The truck's console has a front and a rear cover, which meet at y 252. Design the front one; 200 a year.

x is from the centre line, y from the truck's front, z from the floor. The hood below ends at z 898, with its nose at y 31. Two mast tubes of 50 mm, already in place, rise at x ±282, y 245; at z 1,005 they bend, and lean 14.6° inward and to the rear. Steel brackets for fixing stand inside at x ±322, y 231, z 957. A screen tray, 378 wide, lies on a desk that slopes up at 25° through y 187, z 1,105; the front cover carries its lower part. Camera housings sit on both shoulders near x ±293, y 103, z 974, and need a cable way. A 6 mm power lamp belongs at the front, at z 1,025. On each flank of the nose a round cap snaps into a 20 mm hole at x ±210, y 88, z 918.

People lean on it. Hard moulds are out of the question.

I vacuum-form the cover from ABS, with a 4 mm wall that bears leaning hands. One cheap tool can form both covers as a single shell, cut apart at y 252 with a gap of 1 mm, so their surfaces run on across the joint. Every wall has at least 2.7° of draft to leave the tool.

The joint passes through the openings for the mast tubes. The front cover therefore slides on from the front and closes round tubes that already stand. Those openings are 57 mm wide, in low raised collars that stiffen their edges.

A router trims the edges and the desk's window, and the holes are drilled. On each side a 26 mm hole takes a cup, which sinks the fixing screw into the bracket. ABS strips under repeated screwing, so the desk has four 5 mm holes for threaded inserts. Each shoulder has two screw holes and a 25 mm cable hole for its camera.

CAD program (FreeCAD, mm):

```python
"""Console front."""

import math

import FreeCAD as App
import Part
from FreeCAD import Vector


def sin(degrees):
    return math.sin(math.radians(degrees))


def cos(degrees):
    return math.cos(math.radians(degrees))


def tan(degrees):
    return math.tan(math.radians(degrees))


def plane(origin, normal):
    """A plane as a point and a unit normal."""
    return Vector(*origin), Vector(*normal).normalize()


WIDTH = 800
CLEAR = {3: 3.4, 4: 4.5, 5: 5.5, 6: 6.6, 8: 9, 10: 11, 12: 13.5}  # ISO 273 medium
INSERT_D = 5
COVER_WALL = 4
SHOULDER = plane((0, 126, 422), (0, 1, -tan(2.7)))
NOSE_Y = 31
HOOD_EDGE_R = 14
SCOOP_R = 20
CONSOLE_BOTTOM, CONSOLE_DECK, CONSOLE_BACK, CONSOLE_SEAM, SEAM_GAP = 900, 1018, 372, 252, 1
CONSOLE_FRONT = plane((0, NOSE_Y, CONSOLE_BOTTOM), (0, 1, -tan(4.5)))
CONSOLE_SIDE = plane((336, CONSOLE_SEAM, CONSOLE_BOTTOM), (-1, tan(2), -tan(3)))
CONSOLE_FLANK = plane((204, NOSE_Y, CONSOLE_BOTTOM), (-1, tan(7), -tan(3)))
CONSOLE_REAR = plane((0, CONSOLE_BACK, CONSOLE_BOTTOM), (0, -1, -tan(3)))
DESK_SIDE = plane((193, 0, CONSOLE_DECK), (-1, 0, -tan(4)))
DESK_REAR = plane((0, 345, CONSOLE_DECK), (0, -1, -tan(4)))
DESK_SLOPE = 25
DESK = plane((0, 187, 1105), (0, -sin(DESK_SLOPE), cos(DESK_SLOPE)))
CONSOLE_EDGE_R = 8
COLLAR, COLLAR_AT, COLLAR_H, COLLAR_DRAFT = (80, 96, 16), (280, 255), 9, 10
DESK_WINDOW = (149, 82, 309)  # half width, from y, to y
BEZEL = [(189, -154, 14), (181, 156, 14)]
BEZEL_RIM = 17
BEZEL_SCREW = (160, -112)
RIM_SCREWS = [*[(s * u, v) for u, v in ((178.5, -77), (174.5, 82)) for s in (-1, 1)], *[(u, BEZEL[1][1] - BEZEL_RIM / 2) for u in (-145, 0, 145)]]
LAMP_Z = 1025
LAMP_D = 6
CUP_YS = (231, 273)
CUP_Z = 957
CUP_HOLE_D, PLUG_HOLE_D = 26, 25
CAP_AT = (88, 900)
CAP_PEG_Z = 918
CAP_PEG_D = 20
SHROUD_SCREWS, SHROUD_CABLE = [(298, 992), (286, 955)], (256, 968)
TUBE_D = 50
MAST_PATH = [(282, 245, 870), (282, 245, 1005), (192, 375, 1612), (140, 375, 1817)]
X = Vector(1, 0, 0)
Y = Vector(0, 1, 0)
Z = Vector(0, 0, 1)
SIDES = (-1, 1)


def both(half):
    """A symmetric outline or hole pattern from its +x half."""
    return [*half, *[(-p[0], *p[1:]) for p in reversed(half) if p[0]]]


def offset(face, distance):
    return face[0] + face[1] * distance, face[1]


def flipped(face):
    return face[0], face[1] * -1


def rounded(wide, high, radius, z, centre):
    """Outline of a rectangle with round corners, or of a slot if the radius is large."""
    radius = min(radius, wide / 2, high / 2)
    u, v = wide / 2 - radius, high / 2 - radius
    arcs = []
    for i, (su, sv) in enumerate([(1, 1), (-1, 1), (-1, -1), (1, -1)]):
        corner = Vector(centre[0] + su * u, centre[1] + sv * v, z)
        arcs.append(Part.makeCircle(radius, corner, Z, 90 * i, 90 * i + 90))
    edges = []
    for i, arc in enumerate(arcs):
        following = arcs[(i + 1) % 4]
        start = arc.valueAt(arc.LastParameter)
        end = following.valueAt(following.FirstParameter)
        edges.append(arc)
        if start.distanceToPoint(end) > 1e-6:
            edges.append(Part.makeLine(start, end))
    return Part.Wire(edges)


def block(xs, ys, zs):
    return Part.makeBox(xs[1] - xs[0], ys[1] - ys[0], zs[1] - zs[0], Vector(xs[0], ys[0], zs[0]))


def trim(shape, face, wall=0, twice=False):
    """Keeps what lies inside a face of the skin, less the wall; twice does the same on the other side."""
    origin, normal = offset(face, wall)
    outside = Part.makeBox(4000, 4000, 2000, Vector(-2000, -2000, -2000))
    outside.Placement = App.Placement(origin, App.Rotation(Z, normal))
    shape = shape.cut(outside)
    if twice:
        shape = trim(shape, opposite_plane(face), wall)
    return shape


def opposite_plane(face):
    """The same plane on the other side of the truck."""
    origin, normal = face
    return Vector(-origin.x, origin.y, origin.z), Vector(-normal.x, normal.y, normal.z)


def opposite(shape):
    """The same shape on the other side of the truck."""
    return shape.mirror(Vector(0, 0, 0), X)


def pierce(face, point, way):
    """Where a line through a point meets a plane."""
    origin, normal = face
    point = Vector(*point)
    return point + way * ((origin - point).dot(normal) / way.dot(normal))


def fillet_top(shape, radius):
    top = max(shape.Faces, key=lambda f: f.CenterOfMass.z)
    return shape.makeFillet(radius, top.Edges)


def scoop(faces, wall):
    """The hollow beside the nose of hood and console."""
    hollow = block((120, 420), (-20, 200), (250, 1100))
    for face in faces:
        hollow = trim(hollow, flipped(face), -wall)
    corner = [e for e in hollow.Edges
              if e.CenterOfMass.x < 400 and e.CenterOfMass.y > 0 and 251 < e.CenterOfMass.z < 1090]
    hollow = hollow.makeFillet(SCOOP_R + wall, corner)
    return [hollow, opposite(hollow)]


def console_body(wall=0):
    """The console's outer shape, or with a wall the forming tool of both its shells."""
    low = CONSOLE_BOTTOM - 15

    desk = block((-220, 220), (0, CONSOLE_BACK), (CONSOLE_DECK - 30, 1250))
    desk = trim(desk, CONSOLE_FRONT, wall + 1)
    desk = trim(desk, DESK_REAR, wall)
    desk = trim(desk, DESK_SIDE, wall, twice=True)
    desk = trim(desk, flipped(DESK), wall)
    desk = desk.makeFillet(CONSOLE_EDGE_R - wall, [e for e in desk.Edges if e.CenterOfMass.z > CONSOLE_DECK - 29])

    (wide, long, radius), inset = COLLAR, wall * tan(45 - COLLAR_DRAFT / 2)
    outlines = []
    for height in (0, COLLAR_H):
        d = inset + height * tan(COLLAR_DRAFT)
        outlines.append(rounded(wide - 2 * d, long - 2 * d, radius - d, CONSOLE_DECK - wall + height, COLLAR_AT))
    collar = Part.makeLoft(outlines, True, True)
    collar = fillet_top(collar, CONSOLE_EDGE_R - 1 - wall)

    body = block((-WIDTH / 2, WIDTH / 2), (0, CONSOLE_BACK + 10), (low, CONSOLE_DECK - wall))
    body = trim(body, CONSOLE_FRONT, wall)
    body = trim(body, CONSOLE_REAR, wall)
    body = trim(body, CONSOLE_SIDE, wall, twice=True)
    for hollow in scoop([CONSOLE_FLANK, SHOULDER], wall):
        body = body.cut(hollow)
    body = body.removeSplitter()
    # upright edges of the nose and of the sides, without the rounded corners of the scoops
    upright = [e for e in body.Edges
               if low + 1 < e.CenterOfMass.z < CONSOLE_DECK - 10
               and (e.CenterOfMass.y < 60 or abs(e.CenterOfMass.x) > 300)]
    body = body.makeFillet(HOOD_EDGE_R - wall, upright)
    body = fillet_top(body, CONSOLE_EDGE_R - wall)
    body = body.fuse(desk).removeSplitter()
    return body.multiFuse([collar, opposite(collar)]).removeSplitter()


def console_openings():
    """Seen from above: the window under the bezel and the collars round the mast tubes."""
    half, near, far = DESK_WINDOW
    x, y, _ = MAST_PATH[0]
    window = rounded(2 * half, far - near, 10, CONSOLE_DECK, (0, (near + far) / 2))
    collars = [rounded(TUBE_D + 7, TUBE_D + 14, TUBE_D, CONSOLE_DECK - 10, (s * (x - 1), y + 4)) for s in SIDES]
    return [Part.Face(window).extrude(Z * 200), *[Part.Face(c).extrude(Z * 20) for c in collars]]


def shroud_seat(place):
    """The plane inside the console's shoulder on which a shroud screw bears."""
    return pierce(offset(SHOULDER, COVER_WALL), (place[0], 0, place[1]), Y), SHOULDER[1]


def cap_seat():
    return pierce(CONSOLE_FLANK, (0, CAP_AT[0], CAP_PEG_Z), X), CONSOLE_FLANK[1]


def lamp_seat():
    return pierce(offset(CONSOLE_FRONT, 1), (0, 0, LAMP_Z), Y), CONSOLE_FRONT[1] * -1


def hole(seat, d, deep):
    """A cylinder that goes behind a plane."""
    origin, normal = seat
    return Part.makeCylinder(d / 2, deep, origin, normal * -1)


def console_shell():
    shell = console_body().cut(console_body(COVER_WALL))
    shell = trim(shell, plane((0, 0, CONSOLE_BOTTOM), (0, 0, 1)))
    tools = console_openings()
    for y in CUP_YS:
        tools.append(Part.makeCylinder(CUP_HOLE_D / 2, WIDTH, Vector(-WIDTH / 2, y, CUP_Z), X))
    origin, normal = DESK
    for u, v in both([BEZEL_SCREW]) + RIM_SCREWS:
        place = origin + X * u + normal.cross(X) * v
        tools.append(hole((place, normal), INSERT_D, COVER_WALL + 1))
    tools.append(hole(lamp_seat(), LAMP_D, COVER_WALL + 1))
    drilled = [*[(shroud_seat(p), CLEAR[4]) for p in SHROUD_SCREWS], (shroud_seat(SHROUD_CABLE), PLUG_HOLE_D), (offset(cap_seat(), COVER_WALL), CAP_PEG_D)]
    for seat, d in drilled:
        for face in (seat, opposite_plane(seat)):
            tools.append(hole(offset(face, 1), d, COVER_WALL + 2))
    for tool in tools:
        shell = shell.cut(tool)
    return shell


shell = trim(console_shell(), plane((0, CONSOLE_SEAM - SEAM_GAP / 2, 0), (0, -1, 0)))

result = shell.removeSplitter()
Part.show(result)
```
